Design one side arm of the frame that carries a delivery robot's rear axle. Distances run rearward from the axis of the frame's cross tube, and all axes lie at the arm's mid-height unless stated.

- The cross tube is 60 mm wide and 40 mm high, and is welded to the arm's inner side at 0.
- The frame's pivot is at -101 mm, on the robot's centreline.
- The axle sits on a plate welded on top, 112 mm long and centred at 200 mm.
- A damper's bracket, 40 mm long, is welded on top at 320 mm. Its eye is 52 mm above the arm's axis, and the damper leans 20° forward from there.
- On the left arm, a side link's bracket is welded to the rear end; its eye is at 382 mm and its back 32 mm ahead of the eye.
- An anti-roll bar's support is welded to the outer side at 100 mm.
- The wheel lifts the axle with 2.5 kN at rest and 7.5 kN in a pothole.
- Exposed to spray and stones; 400 a year.

The leaning damper pushes the arm down with 5.1 kN and rearward with 1.8 kN. About the pivot, 5.1 x 421 + 1.8 x 52 balances the lift's 7.5 x 301, which leaves 2.4 kN at the pivot. The worst open section is at the front edge of the axle's plate, 245 mm behind the pivot: about 590 N m.

I choose S235 box tube, 40 x 40 x 3 mm, with a section modulus of about 4,660 mm³. That gives 127 MPa. A 2 mm wall would see about 170 MPa right beside a weld, so I keep the heavier one.

The tube starts flush with the cross tube's front face and ends 350 mm behind its axis, where the side link's bracket needs its seat. That makes 380 mm, sawn square. It has no holes: every neighbour is welded to a flat face, so left and right arms are the same piece. The arm is coated with the finished frame.

No neighbour covers the front ends of the arms, nor the rear end of the right one, which has no side link. Left open, they would let spray in where the coating doesn't reach, and the wall would rust from inside. So a 3 mm steel cap shuts both ends of every arm, and left and right stay the same. It is cut 33 mm square with 3 mm corners, to slip past the seam inside the tube; the model shows the gap round it filled by the weld. It lies 4 mm deep, so that a 3 mm weld all round stays clear of the bracket's seat. The caps are welded in before the frame is coated. The side link's bracket must be welded all round too, or water creeps in behind it.

The model, in FreeCAD:

```python
"""Trailing arm."""

import FreeCAD as App
import Part
from FreeCAD import Vector

TUBE, HEAVY_WALL = 40, 3
TRAIL_END = 950
TORSION_X = 600
TORSION_W = 60


def rounded_bar(start, end, width, radius):
    """Square bar along x from start to end, with its long edges rounded."""
    bar = Part.makeBox(end - start, width, width, Vector(start, -width / 2, -width / 2))
    long_edges = [e for e in bar.Edges if e.BoundBox.XLength > 1]
    return bar.makeFillet(radius, long_edges)


TRAIL_START = TORSION_X - TORSION_W / 2
CAP_T, CAP_DEPTH = 3, 4  # the cap in each end, and how deep its face lies, for the weld


def make_trailing_arm():
    """A cap welded into each end keeps spray out; the gap round it is drawn filled by the weld."""
    length, room = TRAIL_END - TRAIL_START, TUBE - 2 * HEAVY_WALL
    end = length / 2
    cap_face = end - CAP_DEPTH
    cap_back = cap_face - CAP_T

    arm = rounded_bar(-end, end, TUBE, 2 * HEAVY_WALL)
    # the closed hollow between the caps, and the recess outside each cap
    for x1, x2 in ((-cap_back, cap_back), (-end, -cap_face), (cap_face, end)):
        arm = arm.cut(rounded_bar(x1, x2, room, HEAVY_WALL))
    return arm


result = make_trailing_arm()
Part.show(result)
```
